Under each motor of a spraying drone hangs a tubular nozzle rod in a flanged socket. The socket is open at the top, and something must stop the rod there and back the flange.

- Above: the flat underside of a clamp, 18 mm wide and split along its middle by a 1.6 mm slit.
- Below: the socket's round flange, 35 mm across. The rod in it is 14 mm outside and 11 mm inside.
- Four M3 screws pass up through flange and this piece into the clamp, at 12.5 mm along and 5 mm across from the rod's axis. The clamp's halves move slightly as it is tightened.
- Rough ground may push the rod up with 100 N.
- Spray mist. The room around it is free.
- 2,000 a year.

The clamp is only half as wide as the flange, and its slit runs right over the rod. A plain plate between them answers both points: it closes the socket's top, gives the rod a flat stop, and backs the flange where the clamp doesn't reach.

It is laser-cut from 3 mm 6061 and anodised against the spray. The rod's end has 59 mm² of metal, so a 100 N push presses the plate with less than 2 MPa. The plate is 54 x 32 mm with 5 mm corners; along the clamp it reaches 9.5 mm past the flange. Across the clamp it stops 1.5 mm short of the flange's edge on each side, which does no harm: the screws pull only 5 mm from the middle.

Its only openings are four 3.4 mm holes. Their play over the M3 screws lets the clamp's halves close a little without the plate holding them apart. It needs no bends, threads or drilling, and it fits either way up.

The part in FreeCAD (millimetres):

```python
"""Rod plate."""

import FreeCAD as App
import Part
from FreeCAD import Vector

FREE = {3: 3.4, 4: 4.5}  # clearance holes
QUADRANTS = ((1, -1), (-1, -1), (-1, 1), (1, 1))


def four(x, y):
    return [(sx * x, sy * y) for sx, sy in QUADRANTS]


ROD_SCREWS = four(12.5, 5)
ROD_PLATE, ROD_PLATE_T = (54, 32), 3


def rod_plate():
    length, width = ROD_PLATE
    plate = Part.makeBox(length, width, ROD_PLATE_T, Vector(-length / 2, -width / 2, 0))
    corners = [
        e for e in plate.Edges
        if abs(e.BoundBox.ZLength - ROD_PLATE_T) < 0.01
    ]
    plate = plate.makeFillet(5, corners)
    holes = [
        Part.makeCylinder(FREE[3] / 2, ROD_PLATE_T + 2, Vector(x, y, -1))
        for x, y in ROD_SCREWS
    ]
    return plate.cut(holes)


result = rod_plate()
Part.show(result)
```
